Please design the corner post for a small robot's screwed sheet-metal box. One design must serve all four corners, turned end for end where needed.

Measure from the vertical line where the post's two outer faces meet, and up from the floor plate. A side wall lies on one face and an end panel on the other. Each has M4 clearance holes 9 mm from the line, 19 and 65 mm up. The floor and the lid, 84 mm above it, each have one M4 hole 9 mm from both faces. The end panel's top fold fills the last 4 mm below the lid; the side wall is cut away there. Stay within 18 mm of the line.

Screws come from outside, and nobody can hold a nut inside. Lifting the robot by one edge of the lid pulls 35 N on a post. Indoor use, 1,200 a year.

Six screws from four directions meet in this corner, so I fold the post from one piece of 2 mm DC01, laser-cut, with 16 mm legs. The leg behind the side wall runs the full 84 mm and turns inward at both ends, which makes the tabs for lid and floor. The other leg is 76 mm tall. It stops 4 mm short at each end, so it clears the end panel's fold whichever way up the post stands.

Each screw position gets a 5.4 mm hole for an M4 clinch nut, drilled and reamed in a jig after bending, so the bends' scatter doesn't shift the pattern. The inside bend radius is 1 mm, which mild steel takes and which leaves flat metal round the nuts.

A 35 N pull, 6 mm from the bend, puts 210 / 8.7 = 24 MPa into the 13 mm wide tab. Tumbling takes off the burrs, and zinc protects the steel.

The model, in CadQuery:

```python
"""Column. An angle with its outer corner on Z. The leg along X lies behind the side wall, and ends in a tab above and below. z = 0 is at mid-height, 42 mm above the floor plate."""

import cadquery as cq

DECK_T = 3
DECK_TOP = 114
BOX_BOTTOM = 23
BOX_TOP = DECK_TOP - DECK_T
SHEET, BEND_R = 2, 2
BEND_ZONE = SHEET + BEND_R
SCREW_INSET, PANEL_SCREW_Z = 11, (46, 92)
FLOOR_Z = BOX_BOTTOM + SHEET
FLOOR_TOP = FLOOR_Z + SHEET
COLUMN_LEG, COLUMN_BEND_R, COLUMN_TAB_R, COLUMN_H, COLUMN_HOLE = 16, 1, 4, BOX_TOP - FLOOR_TOP, SCREW_INSET - SHEET
COLUMN_NUT_HOLE = 5.4

half, zone = COLUMN_H / 2, SHEET + COLUMN_BEND_R
corner = (False, False, True)

angle_h = 2 * (half - BEND_ZONE)
angle_inside = (
    cq.Workplane("XY", origin=(SHEET, SHEET, 0))
    .box(COLUMN_LEG, COLUMN_LEG, angle_h, centered=corner)
    .edges("|Z and <X and <Y").fillet(COLUMN_BEND_R)
)
angle = (
    cq.Workplane("XY")
    .box(COLUMN_LEG, COLUMN_LEG, angle_h, centered=corner)
    .edges("|Z and <X and <Y").fillet(zone)
    .cut(angle_inside)
)

tabs_inside = (
    cq.Workplane("XY", origin=(zone, SHEET, 0))
    .box(COLUMN_LEG - zone, COLUMN_LEG, COLUMN_H - 2 * SHEET, centered=corner)
    .edges("|X and <Y").fillet(COLUMN_BEND_R)
)
tabs = (
    cq.Workplane("XY", origin=(zone, 0, 0))
    .box(COLUMN_LEG - zone, COLUMN_LEG, COLUMN_H, centered=corner)
    .edges("|X and <Y").fillet(zone)
    .cut(tabs_inside)
    .edges("|Z and >Y").fillet(COLUMN_TAB_R)
)

# Holes for the column's six clinch nuts
seats = [(COLUMN_HOLE, z - FLOOR_TOP - half) for z in PANEL_SCREW_Z]
tab_holes = cq.Workplane("XY").center(COLUMN_HOLE, COLUMN_HOLE).circle(COLUMN_NUT_HOLE / 2).extrude(half, both=True)
side_holes = cq.Workplane("XZ").pushPoints(seats).circle(COLUMN_NUT_HOLE / 2).extrude(-SHEET)
end_holes = cq.Workplane("YZ").pushPoints(seats).circle(COLUMN_NUT_HOLE / 2).extrude(SHEET)

result = angle.union(tabs).cut(tab_holes).cut(side_holes).cut(end_holes)
```
